An inertial unit of 45 g measures how a rover pitches and rolls, and needs a stiff, flat seat on a deck of thin sheet that bows when a 15 kg load stands on it. From the unit's centre, its two ears, 3 mm thick, take M4 screws 30 mm to left and right, and the deck offers M5 threads 50 mm to left and right under a 3 mm cover plate; that plate ends 77 mm to one side, 107 mm to the other and 40 mm behind, and a camera's cable end begins 47 mm ahead. It stands in rain and sun, and two are needed a year.

Stiffness is the whole task, since the unit weighs next to nothing. A 10 mm plate of 6061-T6 is (10 / 3)³, or about 37 times, as stiff in bending as 3 mm sheet of the same width, so the unit's seat stays flat while the deck moves.

The block is 120 x 76 mm with 5 mm corners, laser-cut, drilled and tapped. Its length carries the deck screws, in 5.5 mm holes at ±50 mm, outside the unit's ears, so a key reaches them from above with the unit in place.

Two M4 threads at ±30 mm hold the unit. In 10 mm of metal an 8 mm screw finds 5 mm of thread below the ear and does not touch the cover plate. The unit can thus come off without disturbing the deck.

The model, in CadQuery:

```python
"""Sensor plinth."""

import cadquery as cq

CLEAR = {3: 3.4, 4: 4.5, 5: 5.5, 6: 6.6, 8: 9, 10: 11}
BLOCK_T = 10
PLINTH = (120, 76)
PLINTH_SCREWS = (-50, 50)
IMU_EARS = 30

plinth = (
    cq.Workplane("XY")
    .box(*PLINTH, BLOCK_T, centered=(True, True, False))
    .edges("|Z")
    .fillet(5)
    .faces(">Z")
    .workplane(origin=(0, 0, BLOCK_T))
    .pushPoints([(x, 0) for x in PLINTH_SCREWS])
    .hole(CLEAR[5])
    .faces(">Z")
    .workplane(origin=(0, 0, BLOCK_T))
    .pushPoints([(-IMU_EARS, 0), (IMU_EARS, 0)])
    .hole(4)
)

result = plinth
```
